- Closes the case of a boat's motor controller and carries its heat into cooling water.
- Datum: the centre of the face that lies on the case.
- Case: rim 43 x 106 mm. Two rubber seals in its ends are squeezed by this part.
- Four 2.2 mm tapping screws, heads 4.2 mm, at 15 mm either side and 44.5 mm towards each end.
- A soft thermal pad, 35 x 82 mm, presses on the middle of the face and brings about 20 W (an estimate).
- Water enters at one end and leaves at the other, by brass hose nipples with an M5 x 0.5 thread, 3.2 mm long. Pressure is at most 1.2 bar.
- Fresh or brackish water inside, damp air outside.
- 1,500 a year.

A lid with a water pipe along it has the same section from end to end, so I extrude it in 6063. Pipe and plate are then one piece, with no joint to leak or to hinder the heat. 1,500 pieces use about 160 m of profile a year, which justifies a small hollow-section die.

- The plate is 43 mm wide and 2 mm thick, sawn to 106 mm, so it covers the case's rim.
- The pipe stands on the middle of the outer face, 9 mm across, on a web as wide as itself. Heat from the pad has a short way to the water.
- Its 4.5 mm bore is already the core size for M5 x 0.5, so the ends are only tapped, 5 mm deep. That leaves 2 mm of wall round the thread.
- A low fin runs on each side of the pipe.
- Four 2.4 mm holes take the screws.

Anodising protects the outside from damp air. In the bore it isn't enough: the coating grows thin towards the middle of a hole 4.5 mm wide and 106 mm long, and in brackish water the brass nipples speed the corrosion of any bare aluminium near them. The boat's instructions must therefore tell the owner to rinse the cooling line with fresh water after each day's running and to blow it dry.

CAD program (build123d, mm):

```python
"""Cold plate."""

from build123d import *

ESC_W = 43
ESC_L = 106
BOARD_HOLE = 2.4
BOARD_SCREWS = [(x, y) for y in (-44.5, 44.5) for x in (-15, 15)]
PLATE_T, PLATE_PIPE, PLATE_PIPE_Z, PLATE_BORE, PLATE_FIN = 2, 9, 5, 4.5, (8, 1.4, 6)


def plate_section():
    x, t, h = PLATE_FIN
    with BuildSketch() as section:
        Rectangle(ESC_W, PLATE_T, align=(Align.CENTER, Align.MIN))
        Rectangle(PLATE_PIPE, PLATE_PIPE_Z, align=(Align.CENTER, Align.MIN))
        with Locations((x, 0), (-x, 0)):
            Rectangle(t, h, align=(Align.CENTER, Align.MIN))
        with Locations((0, PLATE_PIPE_Z)):
            Circle(PLATE_PIPE / 2)
            Circle(PLATE_BORE / 2, mode=Mode.SUBTRACT)
    return section.face()


PLATE_TAPPED = 5

with BuildPart() as plate:
    extrude(Plane.XZ * plate_section(), ESC_L / 2, both=True)
    with Locations(*BOARD_SCREWS):
        Cylinder(BOARD_HOLE / 2, 3 * PLATE_T, mode=Mode.SUBTRACT)
    with Locations(*[Pos(0, way * ESC_L / 2, PLATE_PIPE_Z) * Rot(-90 * way, 0, 0) for way in (1, -1)]):
        Hole(2.5, PLATE_TAPPED)

result = plate.part
```
